- Role: guides water through the propeller of a pool cleaner and out through a grille above it.
- Datum: the propeller's axis, at the tops of four screw bosses on a 24 mm radius, 45° off the robot's length, for 2.9 mm thread-forming screws. The bosses are 10 mm high and stand on a closed round housing.
- Propeller: 53.5 mm across, with a 13 mm hub, from 12 to 29 mm up, 2,600 rpm, blowing upward about 14 m³/h. It is fitted from above, after the duct.
- Shaft seal housing: 22 mm across, up to 2.8 mm above the datum.
- Grille: underside 45 mm up on the axis, leaning 10.5° toward the front; its skirt leaves 61 mm across.
- Water arrives from all sides, low down.
- Always under water, shaded.
- 20,000 a year.

Tip clearance decides how well the propeller pumps, so the bore starts from the 53.5 mm blades. It is 55 mm at the foot and widens upward by 0.6° a side for the mould's core. At the blades that leaves 0.9 to 1.05 mm.

ABS is enough for a shaded part with little load, and injection moulding gives the round bore directly. The wall is 1.5 mm and the outside tapers like the bore, which brings it to 59 mm at its highest edge and leaves 1 mm a side in the grille's skirt. A 2 mm wall with 1° of taper would reach 60.7 mm there. That leaves under 0.2 mm a side, and the play in the duct's own screw holes is 0.2 mm, before that of the parts that carry duct and grille.

Water must enter as freely as it leaves. Four openings, 9 mm high, cut the lower edge into four legs about 12 mm wide. With the 10 mm under the legs, the inlets come to some 2,500 mm², against 2,240 mm² between hub and duct.

Each leg has an inward foot, 2.5 mm thick, screwed from above before the propeller goes on. The top is cut at 10.5°, 1.5 mm under the grille, so the jet goes straight into it. The heights of the parts that carry duct and grille can vary by half a millimetre, which would close a gap of only that size.

The model, in CadQuery:

```python
"""Pump duct. Its origin is on the propeller's axis, 48 mm above the tops of the screw bosses; the front is -x."""

import math
import cadquery as cq

UP = (0, 0, 1)
DRAFT = 0.6
WALL = 2.5
PASS = {2.9: 3.3, 3: 3.4, 3.5: 4, 4: 4.5, 4.2: 4.7}
GRILLE_Z = 230
GRILLE_TILT = 10.5
DUCT_D, DUCT_T, DUCT_Z, DUCT_FOOT_R, DUCT_FOOT_Z = 55, 1.5, 191, 24, 182


def sin(degrees):
    return math.sin(math.radians(degrees))


def cos(degrees):
    return math.cos(math.radians(degrees))


def tan(degrees):
    return math.tan(math.radians(degrees))


def polar(r, degrees, x=0, y=0):
    return x + r * cos(degrees), y + r * sin(degrees)


def tilted(at, degrees):
    """A level plane that leans toward the front."""
    return cq.Plane(at, (cos(degrees), 0, sin(degrees)), (-sin(degrees), 0, cos(degrees)))


def block(plane, size, height, draft=DRAFT):
    """A drafted pad or pocket; size is at the plane."""
    less = height * tan(draft)
    return (
        cq.Workplane(plane)
        .rect(*size)
        .workplane(offset=height)
        .rect(size[0] - 2 * less, size[1] - 2 * less)
        .loft(ruled=True)
    )


DUCT_SCREWS = [polar(DUCT_FOOT_R, 45 + 90 * k) for k in range(4)]

foot = DUCT_FOOT_Z - GRILLE_Z
top = foot + 55
flare = 55 * tan(DRAFT)

# stays 1 mm a side inside the grille's skirt
duct = (
    cq.Workplane("XZ")
    .polyline([
        (DUCT_D / 2, foot),
        (DUCT_D / 2 + DUCT_T, foot),
        (DUCT_D / 2 + DUCT_T + flare, top),
        (DUCT_D / 2 + flare, top),
    ])
    .close()
    .revolve(360, (0, 0), (0, 1))
)

# 1.5 mm under the grille
duct = duct.cut(
    cq.Workplane(tilted((0, 0, 0), GRILLE_TILT))
    .workplane(offset=-4.3)
    .rect(100, 100)
    .extrude(50)
)

# The openings between the duct's four legs
for k in range(4):
    plane = cq.Plane((*polar(37, 90 * k), foot), (*polar(1, 90 * k + 45), 0), UP)
    duct = duct.cut(block(plane, (40, 40), DUCT_Z - DUCT_FOOT_Z, draft=2))

# Screw bosses
for k in range(4):
    plane = cq.Plane((*polar(DUCT_FOOT_R + 0.3, 90 * k + 45), foot), (*polar(1, 90 * k + 45), 0), UP)
    duct = duct.union(block(plane, (8, 9), WALL, draft=3))

duct = duct.cut(
    cq.Workplane("XY", origin=(0, 0, foot))
    .pushPoints(DUCT_SCREWS)
    .circle(PASS[2.9] / 2)
    .extrude(WALL)
)

result = duct
```
